A desktop robot arm uses three equal links: one drives the forearm, two keep the gripper level. One design should serve all three places, so that a school stocks a single spare.

Each link joins two M3 screws 80 mm apart and turns on both. The hardest-worked one carries 12 N of push or pull at motor stall; the others carry about 4 N. The narrowest place leaves 3.2 mm across the link's thickness when the sheet is 3 mm; the screw there is set to keep 0.2 mm of play on thicker or thinner sheet. Beside the driving link, a servo horn comes within 6.6 mm of the line between the pivots.

The arm works indoors for a few hours a week. We need 1,500 links a year from a shop that cuts sheet by laser and has no drill.

Push is the case to check, since a thin strip buckles before it crushes. A strip of acrylic 8 mm wide and 3 mm thick, pinned 80 mm apart, buckles at about π² × 3000 × 18 / 80² = 83 N. The link sees 12 N.

The 3 mm thickness suits the 3.2 mm gap, and sheet that measures 2.8 to 3.2 mm fits too once the screw is set to it. Half the width, 4 mm, stays 2.6 mm clear of the horn. Both holes are 3.2 mm, free on an M3 screw, because the link turns at both ends. Each has 2.4 mm of sheet round it. In pull, the section at a hole carries 12 / (4.8 × 3) = 0.8 MPa.

The laser cuts holes and round-ended outline in one pass. The piece is symmetrical, so learners can't fit it the wrong way round. The holes have no bushes and will wear.

The part in build123d (millimetres):

```python
"""Long link."""

from build123d import *

STOCK = 3  # cast acrylic sheet, bought 2.8 to 3.2 thick
T = STOCK  # the link's thickness: set to the batch's measured thickness before cutting
FREE = 3.2  # hole in which an M3 screw turns
ARM = 80  # upper arm, forearm and the three long links
LINK_W = 8


def bar(x0, x1, width):
    """A round-ended bar along x, between two centres."""
    with BuildSketch() as s:
        with Locations(((x0 + x1) / 2, 0)):
            SlotCenterToCenter(x1 - x0, width)
    return s.sketch


with BuildPart() as part:
    with BuildSketch():
        add(bar(0, ARM, LINK_W))
    extrude(amount=T)
    with Locations((0, 0), (ARM, 0)):
        Hole(FREE / 2)

result = part.part
```
